A laser scanner sits high in the nose of a delivery robot, above the navigation computer. A pair of supports carries it; design one that serves both sides. Origin: floor plate's top, under the scanner's centre; x lengthwise, y sideways.

- The floor plate offers M4 studs at x ±25, y ±88 mm.
- The scanner's mounting plate is 72 mm long and 136 mm wide. Its top face must lie 147 mm above the floor plate, and it is screwed on from below with M4 at x ±25, y ±62 mm.
- Scanner and plate weigh about 0.25 kg and must drop down for removal.
- The computer between the supports is 110 mm wide, 42 mm high and gives off 15 W. Air must reach it from the sides.
- Dry interior, with jolts from door sills.
- 2,000 a year.

The load is tiny, so access and air shape this part. It is a Z of 1.9 mm 5052 aluminium, laser-cut with two bends and 72 mm long like the scanner's plate.

The foot turns outward to the studs and the top flange turns inward over the plate. That puts the upright wall 73 mm from the centre line, 18 mm clear of the computer's side.

The scanner's plate hangs under the flange, whose lower face is 147 mm up. With its four screws out, plate and scanner come down between the walls. The flange has two 5.4 mm holes for pressed-in M4 nuts, so nobody has to hold a nut from above.

Two 40 mm holes in the wall let air through to the computer. The part is symmetrical lengthwise, so the same piece turned half round serves the other side.

The model, in CadQuery:

```python
"""Lidar stand."""

import cadquery as cq

CLIP_T = 1.9
PLATE_T = 3.04
CLEAR = {3: 3.4, 4: 4.5, 5: 5.5, 6: 6.6, 8: 9}  # ISO 273 medium
CLINCH = {3: (4.2, 6.3, 1.5), 4: (5.4, 7.9, 2), 6: (8.7, 11, 4)}  # self-clinching nuts: hole, body, height
SIDES = (-1, 1)
CASTOR_H = 112
FLOOR_Z = CASTOR_H + PLATE_T  # top of the floor plate, from the ground
LIDAR_Z = 262
STAND_L, STAND_Y, STAND_PITCH, STAND_FOOT_Y = 72, (52, 75, 97), 50, 88  # y of each stand's top flange, wall and foot
LIDAR_PLATE_SCREWS = (STAND_PITCH, 124)

(inner, wall, foot), high = STAND_Y, LIDAR_Z + CLIP_T - FLOOR_Z
bend = 2 * CLIP_T  # outer radius of the bends; the inner one is CLIP_T

stand = (
    cq.Workplane("YZ")
    .moveTo(foot, 0)
    .lineTo(wall + CLIP_T, 0)
    .tangentArcPoint((-bend, bend))
    .lineTo(wall - CLIP_T, high - bend)
    .tangentArcPoint((-CLIP_T, CLIP_T))
    .lineTo(inner, high - CLIP_T)
    .lineTo(inner, high)
    .lineTo(wall - bend, high)
    .tangentArcPoint((bend, -bend))
    .lineTo(wall, bend)
    .tangentArcPoint((CLIP_T, -CLIP_T))
    .lineTo(foot, CLIP_T)
    .close()
    .extrude(STAND_L / 2, both=True)
)
stand = (
    stand.copyWorkplane(cq.Workplane("XY"))
    .pushPoints([(e * STAND_PITCH / 2, STAND_FOOT_Y) for e in SIDES])
    .circle(CLEAR[4] / 2)
    .extrude(2 * high, combine="cut")
)
stand = (
    stand.copyWorkplane(cq.Workplane("XY"))
    .pushPoints([(e * STAND_PITCH / 2, LIDAR_PLATE_SCREWS[1] / 2) for e in SIDES])
    .circle(CLINCH[4][0] / 2)
    .extrude(2 * high, combine="cut")
)
stand = (
    stand.copyWorkplane(cq.Workplane("XZ"))
    .pushPoints([(0, 40), (0, 100)])
    .circle(40 / 2)
    .extrude(-2 * foot, combine="cut")  # air passes to the computer
)

result = stand
```
